A welding robot's elbow drive, forearm roll drive and wire feeder all hang on this part. Datum: elbow axis and arm mid-plane; x forward, y left, z up.

Elbow reducer: flange at y −28, 160 mm spigot, twelve M8 on 175 mm. Its motor: y 40, 110 mm register, four M8 on 145 mm. Roll reducer: axis at z 188, face at x 205, 140 mm spigot, twelve M6 and two 8 mm dowels on 166 mm. Behind that face a 129 mm gear runs in oil, which a 100 mm shaft seal, seated at x 153, keeps from the hose. An angle gearbox enters from behind at x 150, y 87, z 229, with a 72 mm register and two M8. Torch hose and cables need 70 mm clear along the roll axis.

Feeder posts, M6: x/z −178/4, −128/4, −128/−42, −160/−26. An M16 buffer and an M10 zeroing gauge sit 123 mm from the elbow axis, 73° and 180° from upright. Cable clamps, x/y/z: M10 at 184/−42/112 from below, M6 at 194/130/229 from the left and at 112/0/275 from above. Earth screw: M6 at 45/40/−78 from the left. Loads: 1,020 Nm at the elbow, 2,150 Nm from the roll stop. 400 yearly.

Two drives at right angles, 188 mm apart, must stay true to each other, so one casting holds both. It is sand cast in A356 with two cores: one for the elbow drive, one for the forearm. The seats are milled from four sides.

The hose enters through an 80 mm mouth. Further on, the bore opens to 134 mm, which leaves 2.5 mm round the gear. A lobe on the forearm's left takes the angle gearbox's pinion, which breaks into the gear room there. Oil ports stand above and below the gear.

Two of the roll reducer's M6 holes, 15° and 45° up from the left, lie in line with the pinion's room, which ends at x 186, and outside the O-ring on the 140 mm spigot. Drilled 20 mm deep, to x 185, they would break 1 mm into that room and let its oil out along the screws. So all twelve are drilled 17 mm deep, to x 188, which leaves a 2 mm floor, and threaded for 16 mm; the screws reach at most 15 mm in. They need a flat-bottomed drill and a bottoming tap, because a common drill's point would take another 1.5 mm of that floor.

Behind the elbow a horn, 30 mm thick, carries the feeder posts. The buffer and gauge stand on cast lugs beside the elbow face.

The roll stop's 2,150 Nm would put 2,150 / 0.166 = 13 kN on each dowel if they took it alone. The twelve clamped M6 screws share it by friction.

The part in FreeCAD (millimetres):

```python
"""Arm housing."""

import math
import FreeCAD as App
import Part
from FreeCAD import Vector

X, Y, Z, ORIGIN = Vector(1, 0, 0), Vector(0, 1, 0), Vector(0, 0, 1), Vector(0, 0, 0)
FOREARM_RISE = 188
TRAVEL = {"A3": (-210, 64)}
ELBOW_MOTOR = {"pilot": 110, "pcd": 145, "screw": 8}
ELBOW_REDUCER = {"spigot": 160, "flange_d": 190, "steps": (6, 20, 42, 68), "case_ring": (175, 12, 8)}
ROLL_REDUCER = {"spigot": 140, "case_ring": (166, 12, 6)}
ELBOW_STACK = 110
PITCH = {3: 0.5, 4: 0.7, 5: 0.8, 6: 1, 8: 1.25, 10: 1.5, 12: 1.75, 16: 2, 20: 2.5}
CLEAR = {3: 3.4, 4: 4.5, 5: 5.5, 6: 6.6, 8: 9, 10: 11, 16: 17, 20: 22}
DOWEL_L = {6: 16, 8: 20, 10: 24}
LEAD, O_RING_LEAD = (0.5, 45), {2: (0.7, 30), 3: (1.2, 30)}  # a bore's lead-in: width, and angle to the axis; by the cord that it squeezes
PLUG_D = 10
PLUG_PITCH = 1
PLUG_L = 8
DRAFT = 0.035  # 2 degrees
ELBOW_R = 110
FOREARM_R = 92
LINK_FACE = -70
ELBOW_FACE = -50
LUG_FACE = -62
A3_GAUGE_R = 123
ARM_ROWS = [(-114, 10, 70, -22, 14, 3), (-98, -10, 130, -38, 22, 3.5), (-50, -10, 213, -50, 25, 4), (20, -10, 261, -60, 25, 4), (85, 20, 275, -75, 25, 3.2),
            (125, 74, 277, -85, 25, 2.5), (150, 98, 277, -88, 25, 2.1), (175, 104, 272, -84, 25, 2)]
HORN = [(-80, 24), (-222, 20, 9), (-160, -58, 50), (-60, -80)]
HORN_BACK = -18
HORN_FACE = 12
FEEDER_POSTS = [Vector(x, HORN_FACE, z) for x, z in ((-178, 4), (-128, 4), (-128, -42), (-160, -26))]
GEAR_WALL = 150
FOREARM_FACE = 205
MOUTH_R = 40
LAY_ANGLE = 25
MODULE = 1.5
A4_TEETH = (44, 84)
LAY_DISTANCE = MODULE * sum(A4_TEETH) / 2
LAY_Y, LAY_Z = LAY_DISTANCE * math.cos(math.radians(LAY_ANGLE)), FOREARM_RISE + LAY_DISTANCE * math.sin(math.radians(LAY_ANGLE))
A4_GEAR_X = 168


def facing(at, way, x=None):
    """The placement at a point whose z looks along way."""
    x = x or (Y if abs(way.x) > 0.99 else X - way * way.x)
    return App.Placement(at, App.Rotation(x, way.cross(x), way, "ZXY"))


def polar(r, angle, z=0):
    return Vector(r * math.cos(math.radians(angle)), r * math.sin(math.radians(angle)), z)


def leaning(r, angle, y):
    """A point r from a level axis, at an angle forward of upright."""
    return Vector(r * math.sin(math.radians(angle)), y, r * math.cos(math.radians(angle)))


def ring(at, way, pcd, count, start=None):
    """The points of a bolt circle."""
    start = 180 / count if start is None else start
    return [facing(at, way).multVec(polar(pcd / 2, start + 360 * k / count)) for k in range(count)]


def moved_in(corners, inset):
    """Corners (u, v) or (u, v, radius) of the outline that runs inset inside the given one, counterclockwise."""
    points = [Vector(c[0], c[1], 0) for c in corners]
    hand = math.copysign(1, sum(a.cross(b).z for a, b in zip(points, points[1:] + points[:1])))
    moved = []
    for before, point, after, corner in zip(points[-1:] + points, points, points[1:] + points[:1], corners):
        a, b = (point - before).normalize(), (after - point).normalize()
        radius = max(corner[2] - inset * hand * math.copysign(1, a.cross(b).z), 1) if len(corner) > 2 else 0
        point = point + Z.cross(a + b) * (hand * inset / (1 + a.dot(b)))
        moved.append((point.x, point.y, radius))
    return moved[::int(hand)]


def outline(corners, plane, inset=0):
    """A wire through corners, drawn inset inside them, with its corners rounded."""
    corners = moved_in(corners, inset)
    points = [plane.multVec(Vector(u, v, 0)) for u, v, _ in corners]
    bends = []
    for before, point, after, corner in zip(points[-1:] + points, points, points[1:] + points[:1], corners):
        radius = corner[2]
        if radius:
            a, b = (before - point).normalize(), (after - point).normalize()
            half = a.getAngle(b) / 2
            reach = radius / math.tan(half)
            middle = point + (a + b).normalize() * (radius / math.sin(half) - radius)
            bends.append((point + a * reach, middle, point + b * reach))
        else:
            bends.append((point, None, point))
    edges = []
    for (start, middle, end), following in zip(bends, bends[1:] + bends[:1]):
        if middle is not None:
            edges.append(Part.Arc(start, middle, end).toShape())
        edges.append(Part.LineSegment(end, following[0]).toShape())
    return Part.Wire(edges)


def spin(profile, at=ORIGIN, way=Z):
    """Revolves a profile of (radius, height) corners about the line through at."""
    x = facing(at, way).Rotation.multVec(X)
    return Part.Face(outline(profile, facing(at, x.cross(way), x))).revolve(at, way, 360)


def rod(d, start, end, at=ORIGIN, way=Z):
    return Part.makeCylinder(d / 2, end - start, at + way * start, way)


def drafted(corners, plane, levels):
    """An outline drawn through levels of (height, inset)."""
    wires = [outline(corners, plane * App.Placement(Z * height, App.Rotation()), inset) for height, inset in levels]
    return Part.makeLoft(wires, True, True)


def both_ways(low, high, slope=DRAFT):
    """Levels with draft to both sides of the parting."""
    return [(low, -low * slope), (0, 0), (high, high * slope)]


def oblong(u0, u1, v0, v1, *radius):
    return [(u0, v0, *radius), (u1, v0, *radius), (u1, v1, *radius), (u0, v1, *radius)]


def spline(points, start, end):
    """The cubic spline through points at parameters 0, 1, 2 ..., with the given derivatives at its ends."""
    count = len(points)
    first, last = points[0] + start / 3, points[-1] - end / 3
    mains = [7.0] + [8.0] * (count - 4) + [7.0]
    rests = [p * 12 for p in points[1:-1]]
    rests[0] = rests[0] - first * 3
    rests[-1] = rests[-1] - last * 3
    for k in range(1, count - 2):
        rests[k] = rests[k] - rests[k - 1] * (2 / mains[k - 1])
        mains[k] -= 4 / mains[k - 1]
    inner = [rests[-1] / mains[-1]]
    for rest, main in zip(rests[-2::-1], mains[-2::-1]):
        inner = [(rest - inner[0] * 2) / main] + inner
    curve = Part.BSplineCurve()
    curve.buildFromPolesMultsKnots([points[0], first, *inner, last, points[-1]], [4] + [1] * (count - 2) + [4],
                                   [float(k) for k in range(count)], False, 3)
    return curve.toShape()


def section(x, z0, z1, y0, y1, n):
    """A full oval across X, widest at y = 0, with draft to both sides; n: 2 an ellipse, 6 nearly square."""
    z, half, edges = (z0 + z1) / 2, (z1 - z0) / 2, []
    mid = 0 if y0 < 0 < y1 else (y0 + y1) / 2
    for high in (y0 - mid, y1 - mid):
        lean = min(1.5 * DRAFT * abs(high), 0.6 * half)
        turns = [k * math.pi / 400 for k in range(401)]
        rise = [abs(math.sin(t)) ** (2 / n) if 0 < k < 400 else 0 for k, t in enumerate(turns)]
        fine = [(mid + high * r, z + (half - lean * r) * math.copysign(abs(math.cos(t)) ** (2 / n), math.cos(t))) for t, r in zip(turns, rise)]
        run = [0]
        for a, b in zip(fine, fine[1:]):
            run.append(run[-1] + math.dist(a, b))
        points = [Vector(x, *fine[0])]
        for k in range(1, 12):
            s = run[-1] * k / 12
            i = sum(r <= s for r in run) - 1
            t = (s - run[i]) / (run[i + 1] - run[i])
            points.append(Vector(x, *(a + (b - a) * t for a, b in zip(fine[i], fine[i + 1]))))
        points.append(Vector(x, *fine[-1]))
        start, end = [Vector(0, way * high, -lean).normalize() * (run[-1] / 12) for way in (1, -1)]
        edges.append(spline(points, start, end))
    return Part.Wire(edges)


def even(rows, count):
    """Rows at even steps, on curves through the given ones."""
    steps = [math.hypot(b[0] - a[0], max(abs(v - u) for u, v in zip(a[1:5], b[1:5]))) for a, b in zip(rows, rows[1:])]
    rates = [[(v - u) / h for u, v in zip(a, b)] for a, b, h in zip(rows, rows[1:], steps)]
    slopes = [rates[0], *([2 * p * q / (p + q) if p * q > 0 else 0 for p, q in zip(a, b)] for a, b in zip(rates, rates[1:])), rates[-1]]
    out = []
    for i in range(count):
        s, k = i * sum(steps) / (count - 1), 0
        while k < len(steps) - 1 and s > steps[k]:
            s, k = s - steps[k], k + 1
        t, h = s / steps[k], steps[k]
        out.append([(1 + 2 * t) * (1 - t) ** 2 * a + t * (1 - t) ** 2 * h * p + t * t * (3 - 2 * t) * b + t * t * (t - 1) * h * q
                    for a, b, p, q in zip(rows[k], rows[k + 1], slopes[k], slopes[k + 1])])
    return out


def flowing(rows, wall=0, count=14):
    """A smooth solid along x through rows, or the room a wall inside it."""
    rows = even(rows, count)
    if wall:
        near = [(rows[max(k - 1, 0)], rows[min(k + 1, count - 1)]) for k in range(count)]
        rows = [(r[0], *(r[i] + wall * math.hypot(1, (b[i] - a[i]) / (b[0] - a[0])) * (1 if i % 2 else -1) for i in range(1, 5)), r[5]) for r, (a, b) in zip(rows, near)]
    return Part.makeLoft([section(*r) for r in rows], True, False, False, 8)


def faced(way, spots, d, stock=6):
    """A round face."""
    return [rod(d, 0, stock, spot, way) for spot in spots]


def bored(way, spots, d, depth, lead=LEAD):
    """A seat with a lead-in chamfer."""
    r, (width, angle) = d / 2, lead
    profile = [(0, -depth), (r, -depth), (r, -width / math.tan(math.radians(angle))), (r + width, 0), (0, 0)]
    return [spin(profile, spot, way) for spot in spots]


def drilled(way, spots, d, depth):
    return [rod(d, -depth, 1, spot, way) for spot in spots]


def stepped(way, spots, d, depth, core_d, drill):
    """A hole of full width to depth, and of its core's width down to the drill's end."""
    r, core = d / 2, core_d / 2
    profile = [(0, -drill), (core, -drill), (core, -depth), (r, -depth), (r, 1), (0, 1)]
    return [spin(profile, spot, way) for spot in spots]


def reamed(way, spots, d, depth):
    return stepped(way, spots, d, depth, d - 0.2, depth + 1.5)


def tapped(way, spots, d, depth, drill=None, pitch=None):
    pitch = pitch or PITCH[d]
    return stepped(way, spots, d, depth, round(d - (pitch - 0.01), 1), drill or depth + 2 * PITCH[d])


def oil_ports(way, spots, drill):
    """Ports for taper plugs DIN 906 M10 x 1; the thread ends within the wall, so no plug can be wound through."""
    return tapped(way, spots, PLUG_D, PLUG_L + 1, drill, PLUG_PITCH)


def slotted(way, spots, width, depth, run):
    """Round-ended slots from each spot along run."""
    side = way.cross(run).normalize() * (width / 2)
    along = Vector(run).normalize() * (width / 2)
    tools = []
    for spot in spots:
        end = spot + run
        wire = Part.Wire([Part.LineSegment(spot - side, end - side).toShape(),
                          Part.Arc(end - side, end + along, end + side).toShape(),
                          Part.LineSegment(end + side, spot + side).toShape(),
                          Part.Arc(spot + side, spot - along, spot - side).toShape()])
        tools.append(Part.Face(wire).extrude(way * -depth))
    return tools


def machine(body, cuts):
    for tools in cuts:
        body = body.cut(tools)
    return body


SIDE = facing(ORIGIN, -Y)  # outlines seen from the robot's right: u forward, v up, heights toward -y


def drive_seats(out, way, reducer, motor, stack):
    """The seats of a main reducer and its motor; way runs from the output face to the motor."""
    flange, seat = out + way * reducer["steps"][2], out + way * stack
    pcd, count, screw = reducer["case_ring"]
    return [faced(-way, [flange], reducer["flange_d"] + 4, 34),  # flange seat
            bored(-way, [flange], reducer["spigot"], 34, O_RING_LEAD[3]),  # spigot
            tapped(-way, ring(flange, way, pcd, count), screw, 21),  # case screws
            faced(way, [seat], 172, 10),  # motor seat
            bored(way, [seat], motor["pilot"], 25, O_RING_LEAD[2]),  # motor pilot
            tapped(way, ring(seat, way, motor["pcd"], 4), motor["screw"], 15)]  # motor screws


def ears(centre, buffers, gauge):
    """Lugs round a joint for its buffers and its gauge."""
    lugs = []
    for spot, r in [(p, 23) for p in buffers] + [(gauge, 19)]:
        root = Vector(spot.x, 0, spot.z)
        lugs.append(drafted(oblong(-40, r, -r, r, r - 1), facing(root, Y, root - centre), both_ways(spot.y - 3, 8)))
    return lugs


def gauge_seat(gauge, out):
    """A gauge's ear is milled off right across, down to the seat, so that cap and hexagon stand free."""
    return slotted(Y, [Vector(gauge.x - 20, 9, gauge.z) + out * 6], 36, 9 - LUG_FACE - GAUGE_SPAN, X * 40)


GAUGE_SPAN = 40  # from a cartridge's seat to that of its notch plug


def ring_recess(way, at, spigot):
    """The recess at a bore's mouth that squeezes a 2 mm O-ring on a spigot by a fifth."""
    return bored(way, [at], spigot + 3.2, 2.8, (0.6, 30))


ANGLE_SPIGOT = 72
A3_SEAT, BORE_AT = LINK_FACE + ELBOW_STACK, Z * FOREARM_RISE
LAY_AT = Vector(0, LAY_Y, LAY_Z)
A3_GAUGE = leaning(A3_GAUGE_R, 180, ELBOW_FACE)
A3_BUFFERS = [leaning(A3_GAUGE_R, -sum(TRAVEL["A3"]) / 2, ELBOW_FACE)]  # one ends the travel both ways
ANGLE_SCREWS = [facing(BORE_AT, X).multVec(polar(81, angle)) for angle in (-33, 57)]
ANGLE_GRIP, CASE_DOWEL_D = 32, 8
ARM_DOWELS = [polar(ROLL_REDUCER["case_ring"][0] / 2, angle) for angle in (0, 180)]  # they take the stop's blow into the arm
ARM_CLAMP, ARCH_CLAMPS = Vector(184, -42, 112), [Vector(194, LAY_Y + 43, LAY_Z), Vector(112, 0, 275)]
ARM_EARTH = leaning(90, 150, A3_SEAT)
ARM_CUTS = [
    faced(-Y, [Y * ELBOW_FACE], 292, 36),  # elbow face
    *drive_seats(Y * LINK_FACE, Y, ELBOW_REDUCER, ELBOW_MOTOR, ELBOW_STACK),  # A3
    tapped(-Y, A3_BUFFERS, 16, 35),  # buffers
    gauge_seat(A3_GAUGE, -Z),
    tapped(-Y, [A3_GAUGE], 10, 36),  # gauge
    faced(Y, ARCH_CLAMPS[:1], 40),  # arch clamp seat
    tapped(Y, ARCH_CLAMPS[:1], 6, 10),  # arch clamp
    faced(Y, [ARM_EARTH], 20),  # earth seat
    tapped(Y, [ARM_EARTH], 6, 12),  # earth
    oil_ports(Y, ring(Y * A3_SEAT, Y, 152, 2, 90), 26),  # A3 oil plugs
    faced(X, [BORE_AT + X * FOREARM_FACE], 290, 12),  # forearm face
    bored(X, [BORE_AT + X * FOREARM_FACE], ROLL_REDUCER["spigot"], 14, O_RING_LEAD[3]),  # A4 spigot
    faced(X, [BORE_AT + X * (GEAR_WALL + 11)], 130, 5),  # gear room floor
    bored(X, [BORE_AT + X * (GEAR_WALL + 11)], 100, 8),  # seal seat
    tapped(X, ring(BORE_AT + X * FOREARM_FACE, X, *ROLL_REDUCER["case_ring"][:2]), 6, 16, 17),  # A4 case screws, flat-bottomed: two of them end 2 mm short of the pinion room
    reamed(X, [facing(BORE_AT + X * FOREARM_FACE, X).multVec(p) for p in ARM_DOWELS], CASE_DOWEL_D, DOWEL_L[CASE_DOWEL_D] / 2),  # A4 case dowels
    faced(X, [p + X * (GEAR_WALL + ANGLE_GRIP) for p in ANGLE_SCREWS], 17, 24),  # angle screw seats
    drilled(X, [p + X * (GEAR_WALL + ANGLE_GRIP) for p in ANGLE_SCREWS], CLEAR[8], ANGLE_GRIP + 7),  # angle screws
    slotted(Y, [Vector(GEAR_WALL - 10, 136, 106)], 20, 106, Z * 178),  # angle housing seat
    bored(-X, [LAY_AT + X * GEAR_WALL], ANGLE_SPIGOT, 36),  # pinion room
    ring_recess(-X, LAY_AT + X * GEAR_WALL, ANGLE_SPIGOT),
    slotted(Y, [ARCH_CLAMPS[1] + Vector(-8, 40, 10)], 20, 48, X * 16),  # crown clamp seat
    slotted(-Y, [ARM_CLAMP + Vector(-10, -50, -10)], 20, 62, X * 20)]  # clamp seat
ARM_FIXTURE = [drilled(Y, FEEDER_POSTS, CLEAR[6], HORN_FACE - HORN_BACK + 3)]  # feeder screws
ARM_JIG = [tapped(-Z, [ARM_CLAMP], 10, 14),  # clamp
           tapped(Z, ARCH_CLAMPS[1:], 6, 12),  # crown clamp
           *(oil_ports(way, [BORE_AT + X * (A4_GEAR_X + 4) + way * FOREARM_R], 27) for way in (Z, -Z))]  # A4 oil filler and drain


def arm_skin():
    skin = spin([(0, ELBOW_FACE - 3), (ELBOW_R - 2, ELBOW_FACE - 3), (ELBOW_R, 0), (ELBOW_R - 3, A3_SEAT + 3, 14), (0, A3_SEAT + 3)], way=Y)
    lobe = [(1, LAY_Z - 52), (LAY_Y + 47, LAY_Z - 45, 44), (LAY_Y + 47, LAY_Z + 45, 44), (1, LAY_Z + 48.5)]
    lobe_wires = [outline(lobe, facing(X * x, X - Y * lean, Y + X * lean)) for x, lean in ((GEAR_WALL - 7, DRAFT), (FOREARM_FACE + 5.5, -0.025))]
    for piece in [flowing(ARM_ROWS, count=20),
                  spin([(0, GEAR_WALL - 8), (FOREARM_R, GEAR_WALL - 2, 6), (FOREARM_R, FOREARM_FACE + 2), (0, FOREARM_FACE + 9)], BORE_AT, X),
                  Part.makeLoft(lobe_wires, True, True),
                  drafted(HORN, SIDE, [(-HORN_FACE, 1), (0, 0), (-HORN_BACK - 4, 1), (-HORN_BACK, 5)]),
                  *ears(ORIGIN, A3_BUFFERS, A3_GAUGE)]:
        skin = skin.fuse(piece)
    return skin.removeSplitter()


def arm_rooms():
    flange = LINK_FACE + ELBOW_REDUCER["steps"][2]
    elbow = spin([(0, -80), (94, -80), (94, flange - 3), (77, flange - 3), (77, flange + 28), (96, flange + 32, 4), (95, A3_SEAT - 22, 5), (52, A3_SEAT - 22),
                  (52, A3_SEAT + 10), (0, A3_SEAT + 10)], way=Y)
    forearm = flowing(ARM_ROWS[2:6], wall=8)
    forearm = forearm.cut(rod(2 * ELBOW_R + 2, -100, 100, way=Y))
    forearm = forearm.cut(rod(306, -100, ELBOW_FACE + 8, way=Y))
    bore = spin([(0, -110), (MOUTH_R, -110), (MOUTH_R, 100), (44, 120), (44, GEAR_WALL + 13), (67, GEAR_WALL + 13), (67, FOREARM_FACE + 12), (0, FOREARM_FACE + 12)], BORE_AT, X)
    return [elbow, forearm.fuse(bore).removeSplitter()]


skin = arm_skin()
rooms = arm_rooms()
cuts = ARM_FIXTURE + ARM_CUTS + ARM_JIG

part = skin
for room in rooms:
    part = part.cut(room)

result = machine(part, cuts)
Part.show(result)
```
